- Purpose: close the rear of a stationary air union and back up the spring washer that preloads its bearings.
- Datum: the union housing's flat rear face, 58 mm across. Its 28 mm bore opens to 29.5 mm at the mouth.
- The wave washer, 23 to 27.6 mm in diameter, must be supported exactly at the datum; it presses with 40 N.
- A 1 mm rubber gasket with a 35 mm hole lies on the face and should be squeezed by about a fifth.
- Three M4 threads in the housing lie on a 45 mm circle at 0, 120 and 240 degrees.
- Other M4 screws, with 7 mm heads, pass the cap's edge on a 61 mm circle at 90, 210 and 330 degrees.
- An R1/8 taper plug, 8 mm long, goes in the middle from outside.
- At 7 bar, air out to the gasket's hole pushes with 962 x 0.7 = 673 N.
- 40 pieces a year.

If the cap rested on rubber alone, the bearing preload would change with every turn of the screws. A land 33 mm across and 0.8 mm high therefore seats metal to metal on the housing, outside its 29.5 mm mouth. The same land supports the wave washer at the datum, and it squeezes the 1 mm gasket to 0.8 mm, a fifth.

Three M4 screws hold it. Air and washer together load each with (673 + 40) / 3 = 238 N, or 27 MPa on 8.78 mm². Their heads sit on flat spots, with 5.5 mm of metal above the gasket face.

Three scallops of 10 mm let the neighbouring screws and their key past the rim, so those screws can be reached with the cap in place.

The piece is mostly round, so it is turned from 6061 bar. On a stub of the bar the domed side is turned, drilled and tapped Rc1/8, as the taper plug enters there, and the scallops and screw holes are milled; then the gasket side is turned.

The part in CadQuery (millimetres):

```python
"""Union cap. z = 0 on the gasket; the housing's face, the brief's datum, is at z = 0.8, and the dome looks toward -z. The wave washer bears on the cap's land."""

import math

import cadquery as cq

EDGE = 0.5  # broken edge
LEAD = 1  # lead-in
CLEAR = {4: 4.5, 5: 5.5, 6: 6.6, 8: 9, 10: 11, 12: 13.5}
R_1_8 = (9.728, 0.907)
UNION_SCREW = (4, 16)
UNION_BOSS_D = 61
UNION_END_D = 58
LUG_ANGLES = (90, 210, 330)
SCALLOP_D, SCALLOP_EDGE = 10, 9  # the key's way to the neighbouring screws
END_LUG_ANGLES = (0, 120, 240)
END_LUG_CIRCLE = 45
UNION_CAP_RIM = 6.5
UNION_CAP_DOME = 5
UNION_CAP_EDGE = 4
UNION_CAP_LAND_D = 33
UNION_CAP_LAND = 0.8
UNION_CAP_SPOT_D = 11
UNION_CAP_GRIP = 5.5


def union_end_outline(height):
    """The outline that the housing's end, the gasket and the cap share, as a prism to both sides of z = 0."""
    scallops = (
        cq.Workplane("XY")
        .polarArray(UNION_BOSS_D / 2, LUG_ANGLES[0], 360, len(LUG_ANGLES))
        .circle(SCALLOP_D / 2)
        .extrude(height, both=True)
    )
    return (
        cq.Workplane("XY")
        .circle(UNION_END_D / 2)
        .extrude(height, both=True)
        .cut(scallops)
        .edges("|Z")
        .filter(lambda e: abs(e.Center().y) > 1)  # the scallops' corners, not the seam
        .fillet(SCALLOP_EDGE)
    )


UNION_CAP_H = UNION_CAP_RIM + UNION_CAP_DOME

mouth, land, rim = R_1_8[0] / 2 + LEAD, UNION_CAP_LAND_D / 2, UNION_END_D / 2 + EDGE

# The dome is level at the mouth; a smaller arc rounds it into the rim.
dome_r = ((rim - mouth) ** 2 + UNION_CAP_DOME**2) / (2 * UNION_CAP_DOME)
dome_z = dome_r - UNION_CAP_H
edge_x = rim - UNION_CAP_EDGE
edge_z = dome_z - math.sqrt((dome_r - UNION_CAP_EDGE) ** 2 - (edge_x - mouth) ** 2)
reach = dome_r / (dome_r - UNION_CAP_EDGE)
dome_end = (mouth + (edge_x - mouth) * reach, dome_z + (edge_z - dome_z) * reach)

cap = (
    cq.Workplane("XZ")
    .moveTo(mouth, -UNION_CAP_H)
    .radiusArc(dome_end, -dome_r)
    .tangentArcPoint((rim, edge_z), relative=False)
    .lineTo(rim, 0)
    .lineTo(land, 0)
    .lineTo(land, UNION_CAP_LAND)
    .lineTo(R_1_8[0] / 2, UNION_CAP_LAND)
    .lineTo(R_1_8[0] / 2, LEAD - UNION_CAP_H)
    .close()
    .revolve(360, (0, 0, 0), (0, 1, 0))
    .intersect(union_end_outline(2 * UNION_CAP_H))
)

# The cap screws' heads bear on the spot faces.
lugs = cq.Workplane("XY", origin=(0, 0, -UNION_CAP_GRIP)).polarArray(
    END_LUG_CIRCLE / 2, END_LUG_ANGLES[0], 360, len(END_LUG_ANGLES)
)
spots = lugs.circle(UNION_CAP_SPOT_D / 2).extrude(-UNION_CAP_H, combine=False)
holes = (
    cq.Workplane("XY", origin=(0, 0, -UNION_CAP_GRIP))
    .polarArray(END_LUG_CIRCLE / 2, END_LUG_ANGLES[0], 360, len(END_LUG_ANGLES))
    .circle(CLEAR[UNION_SCREW[0]] / 2)
    .extrude(UNION_CAP_GRIP)
)

result = cap.cut(spots).cut(holes)
```
